The drone stands on two skids of 22 mm aluminium tube, and needs something soft at each end of each skid to meet the ground. Measured from the skid's middle, the space between the leg joint and the rubber end cap runs from 138 to 347 mm. The leg joint is 28 mm across, as is the cap, and neither should touch flat ground in normal standing.

Loaded, the drone weighs 60 kg, shared by four of these. They also take the first part of a 1.5 m/s touchdown. They must stay put without tools or glue, and be cheap enough to throw away when torn or singed. 240 a year.

Foam hose cut to length does the whole job. It costs little, and a crew can push on a new piece after pulling the end cap.

The outside is 50 mm, so the ground meets foam 11 mm before it reaches the joint or cap. The bore is 21.6 mm, 0.4 mm under the tube, and that grip holds the sleeve in place.

At 195 mm long, from 148 to 343 mm, it nearly fills the space but needn't be cut accurately. Standing loaded, each sleeve carries about 146 N. If it sinks 3 mm, the contact is 24 mm wide, so the pressure is 146 / (195 × 24) = 0.03 MPa. The foam's grade should be chosen for that, keeping the remaining depth for landing.

The model, in build123d:

```python
"""Skid sleeve."""

from functools import cache
from build123d import *

CLEAR = {3: 3.4, 4: 4.5, 5: 5.5, 6: 6.6}
LEG_D = 22
FOAM_D = 50
FOAM_L = 195
FOAM_GRIP = 0.4
DOWN = (0, 0, -1)
STANDING = (Align.CENTER, Align.CENTER, Align.MIN)
CUT = Mode.SUBTRACT


def bosses(points, way, d, length, mode=Mode.ADD):
    with Locations(*[Plane(p, z_dir=way).location for p in points]):
        Cylinder(d / 2, length, align=STANDING, mode=mode)


def holes(points, way, d, depth):
    bosses(points, way, d, depth, CUT)


def tube(d, wall, start, end, bolts=()):
    """Along x from its first end, with upright holes for cross bolts."""
    with BuildPart() as length:
        with BuildSketch(Plane.YZ):
            Circle(d / 2)
            Circle(d / 2 - wall, mode=CUT)
        extrude(amount=end - start)
        if bolts:
            holes([(x - start, 0, d) for x in bolts], DOWN, CLEAR[4], 2 * d)
    return length.part


FOAM_WALL = (FOAM_D - LEG_D + FOAM_GRIP) / 2


@cache
def make_skid_sleeve():
    return tube(FOAM_D, FOAM_WALL, 0, FOAM_L)


result = make_skid_sleeve()
```
